- One wet hand lifts a pool cleaner out of the water by this part.
- Datum: the deck's top surface, midway between the two fixing points.
- The deck is a 2.5 mm plate. 4.2 × 16 mm tapping screws come up through it at 67 mm to the left and right of the datum.
- Between them the deck has a well for the fingers, 106 mm across the cleaner, 44 mm along it and 10.5 mm deep.
- The hand needs 45 mm or more of height, counting the well.
- Load: 200 N at most. The cleaner hangs nose down, so the pull leans up to 39° toward the tail from the deck's normal.
- Outdoors in the sun, with chlorinated water.
- 20,000 pieces a year.

A solid bar 14 mm deep would sink and cool slowly in the mould, so I make the arch an I section: bands that thin from about 3.4 mm at the web to 2.7 mm (outer) and 2 mm (inner) at their edges, a 2.5 mm web and seven cross ribs on each face. The mould parts in the middle plane, and a slide forms the feet with their screw holes. ASA stands the sun.

The opening is 114 mm wide at the deck and 38 mm high. With the well that gives 48 mm for the hand.

With 200 N at mid-span the moment is 200 × 134 / 4 = 6.7 N m, which puts about 12 MPa into the bar. A pull that leans by 39° bends the bar sideways too, and its edges then see about 15 MPa; ASA yields at about 40 MPa. The lean matters more at the feet. There, 125 N along the deck acts about 45 mm up and tips each foot about its rear edge, 13 mm from the screw. Together with the upward pull that is about 295 N a screw. The feet are therefore the full 26 mm wide, and each has a 14.3 mm pilot for the 13.5 mm of screw that enters it.

The part in CadQuery (millimetres):

```python
"""Handle."""

from math import cos, radians, sin, tan
import cadquery as cq

WALL = 2.5
DRAFT = 0.6
BOSS_D = 9
PILOT_D, PILOT_L = 3.3, 14.3  # for tapping screws 4.2 x 16
HANDLE_L = 160
HANDLE_W = 26
HANDLE_H = 52
HANDLE_R = 42
HANDLE_SCREW_Y = 67
HAND_L = 114
HAND_H = 38
HAND_R = 22


def polar(r, angle, centre=(0, 0)):
    return centre[0] + r * cos(radians(angle)), centre[1] + r * sin(radians(angle))


def lean(depth, draft=DRAFT):
    """How far a drafted wall comes in over this depth."""
    return abs(depth) * tan(radians(draft))


SIDES = (-1, 1)  # right, left


def arch(length, height, r, foot=2):
    """A bridge whose legs slope at 15 degrees, and run on by foot under its base."""

    def outline(grow):
        centre = (length / 2 - lean(height, 15) - r * tan(radians(37.5)), height - r)
        bend = [polar(r + grow, a, centre) for a in (15, 52.5, 90)]
        toe = (bend[0][0] + lean(bend[0][1] + foot, 15), -foot)
        other = [(-x, y) for x, y in (*bend[::-1], toe)]
        return (
            cq.Workplane("XY")
            .moveTo(*toe)
            .lineTo(*bend[0])
            .threePointArc(bend[1], bend[2])
            .lineTo(*other[0])
            .threePointArc(other[1], other[2])
            .lineTo(*other[3])
            .close()
            .val()
        )

    return outline


def lofted(wires):
    """A ruled loft, whose flat faces are true planes."""
    faces = [
        cq.Face.makeFromWires(face.outerWire()) if face.geomType() == "BSPLINE" else face
        for face in cq.Solid.makeLoft(wires, True).Faces()
    ]
    return cq.Solid.makeSolid(cq.Shell.makeShell(faces))


def drafted(outline, z0, z1, draft=DRAFT):
    wires = [
        outline(grow).moved(cq.Location(cq.Vector(0, 0, z)))
        for z, grow in ((z0, 0), (z1, -lean(z1 - z0, draft)))
    ]
    return cq.Workplane(obj=lofted(wires))


HANDLE_BAND, HANDLE_TOE = 3.4, 1  # the toe of each foot is cut back to a flat, which takes the gate


def make_handle():
    """An arch of I section in the xy plane, with a smooth, crowned band for the fingers. Its origin is the datum, and y points up from the deck."""
    half, inner, outer = HANDLE_W / 2, arch(HAND_L, HAND_H, HAND_R, 3), arch(HANDLE_L, HANDLE_H, HANDLE_R)
    spots = [(s * HANDLE_SCREW_Y, 0) for s in SIDES]

    # pockets on one side of the web, with ribs and screw bosses left standing
    top = half + 2
    floor = (
        cq.Workplane("YZ")
        .polyline([(-4, 0), (WALL + lean(top, 1), 0), (WALL, top), (-4, top)])
        .close()
        .extrude(HANDLE_L, both=True)
    )
    pockets = (
        drafted(lambda grow: outer(grow - HANDLE_BAND), half + 1, WALL / 2, draft=1)
        .cut(drafted(lambda grow: inner(grow + HANDLE_BAND - 0.3), top, 0, draft=-1))
        .cut(floor)
    )
    rib = cq.Workplane("XY").center(HANDLE_L / 2, 0).rect(HANDLE_L, 2).extrude(top, taper=DRAFT)
    for a in (24, 42, 65, 90, 115, 138, 156):
        pockets = pockets.cut(rib.rotate((0, 0, 0), (0, 0, 1), a))
    bosses = cq.Workplane("XZ").pushPoints(spots).circle((BOSS_D - 0.6) / 2).extrude(-PILOT_L - 2)
    pockets = pockets.cut(bosses)

    # one half of the handle, then its mirror image
    toes = cq.Workplane("XY").rect(HANDLE_L - 2 * HANDLE_TOE, HANDLE_L).extrude(half + 1, taper=DRAFT)
    handle = (
        drafted(outer, 0, half, draft=3)
        .cut(drafted(inner, 0, half + 1, draft=-5))
        .intersect(toes)
        .faces(">Z")
        .edges()
        .filter(lambda edge: edge.Center().y > 0)
        .fillet(1)
        .cut(pockets)
        .mirror("XY", union=True)
        .cut(cq.Workplane("XZ").rect(2 * HANDLE_L, 2 * HANDLE_W).extrude(5))
    )

    # screw pilots
    depth = PILOT_L + 1
    for x, z in spots:
        handle = handle.cut(
            cq.Solid.makeCone(
                PILOT_D / 2, PILOT_D / 2 - lean(depth), depth, cq.Vector(x, -1, z), cq.Vector(0, 1, 0)
            )
        )
    return handle


result = make_handle()
```
